Distances run outward from the gearbox's inner wall.
- Middle stage of a toy's track drive: takes motion from a pinion and passes it on to the axle's gear.
- Turns on a fixed 2.0 steel pin between walls at 0 and 16.4. Round the pin, the inner wall has a relief 4.0 across and 0.6 deep.
- Driving pinion: PA6, module 0.5, 10 teeth, shift +0.3, at 4.9 to 10.4, centres 15.55. Ratio here 5.2.
- On the same shaft as that pinion, a wheel 23.7 across at 1.9 to 4.9.
- Driven gear: PA6, module 0.5, 56 teeth, shift -0.3, at 11.0 to 15.6, centres 16.55. Ratio 5.6.
- Load: 11 N on the driven gear's teeth, about 420 rpm, greased.
- 100,000 a year, two per toy.

The ratios fix a 52-tooth wheel and a 10-tooth pinion, moulded as one piece so that no joint has to carry the torque. Acetal suits both PA6 mates and slides on the steel pin without a bush.

The wheel sits at 6.9 to 9.9, within the driving pinion's length and 1.1 clear of the driven gear. Outboard of it the pinion runs on to the far wall, so it covers the driven gear's whole face: 11 N / (4.6 x 0.5 x 0.25) is about 19 MPa at the root.

Inboard there is a neighbour's wheel, whose teeth come within 3.7 mm of this axis. The hub there is 5.6 across, which leaves 0.9. It still overlaps the 4.0 relief, so it bears on the rim while the gate's mark turns free in the relief. The bore is 2.15, with 0.25 of end play at each wall.

CAD program (CadQuery, mm):

```python
"""Second gear. Its axis is z, which runs outward; the gearbox's inner wall lies at z = 31.6."""

import math
import cadquery as cq

DRAFT = 0.7
PIN_FREE = 2.15
LEAD = 0.3
MODULE = 0.5
PINION_TEETH = 10
SECOND_TEETH = 52
SHIFT = 0.3
BACKLASH = 0.08
GEAR_FACE = 3.0
TRAIN_IN = 31.6
TRAIN_OUT = 48.0
END_PLAY = 0.25
THRUST_D = 5.6
SECOND_X = 38.5


def tan(degrees):
    return math.tan(math.radians(degrees))


def teeth(module, count, shift, z0, z1, turn=0.0):
    """Involute teeth of 20 degrees; the first points along x, turned on by so many pitches."""
    pitch, rise = module * count / 2, math.radians(20)
    base, tip, root = pitch * math.cos(rise), pitch + module * (1 + shift), pitch - module * (1.25 - shift)
    low = max(base, root)

    def involute(angle):
        return math.tan(angle) - angle

    def half(r):
        middle = (math.pi / 2 + 2 * shift * math.tan(rise)) / count - BACKLASH / 4 / pitch
        return middle + involute(rise) - involute(math.acos(min(base / r, 1)))

    def spot(k, r, s):
        angle = 2 * math.pi * (k + turn) / count + s * half(r)
        return r * math.cos(angle), r * math.sin(angle)

    profile = cq.Workplane("XY", origin=(0, 0, z0)).moveTo(*spot(-1, root, 1))
    for k in range(count):
        profile = profile.lineTo(*spot(k, root, -1))
        if root < low:
            profile = profile.lineTo(*spot(k, low, -1))
        profile = (
            profile.threePointArc(spot(k, (low + tip) / 2, -1), spot(k, tip, -1))
            .lineTo(*spot(k, tip, 1))
            .threePointArc(spot(k, (low + tip) / 2, 1), spot(k, low, 1))
        )
        if root < low:
            profile = profile.lineTo(*spot(k, root, 1))
    return profile.close().extrude(z1 - z0)


start, end = TRAIN_IN + END_PLAY, TRAIN_OUT - END_PLAY

wheel = teeth(MODULE, SECOND_TEETH, -SHIFT, SECOND_X, SECOND_X + GEAR_FACE, 0.5)
pinion = teeth(MODULE, PINION_TEETH, SHIFT, SECOND_X + GEAR_FACE, end)
hub = (
    cq.Workplane("XZ")
    .polyline([
        (0, start),
        (THRUST_D / 2 - (SECOND_X - start) * tan(DRAFT), start),
        (THRUST_D / 2, SECOND_X),
        (0, SECOND_X),
    ])
    .close()
    .revolve(360, (0, 0, 0), (0, 1, 0))
)

# A hole with a lead-in at its mouth.
result = (
    wheel.union(pinion)
    .union(hub)
    .faces(">Z")
    .workplane(origin=(0, 0, end))
    .cskHole(PIN_FREE, PIN_FREE + 2 * LEAD, 90)
)
```
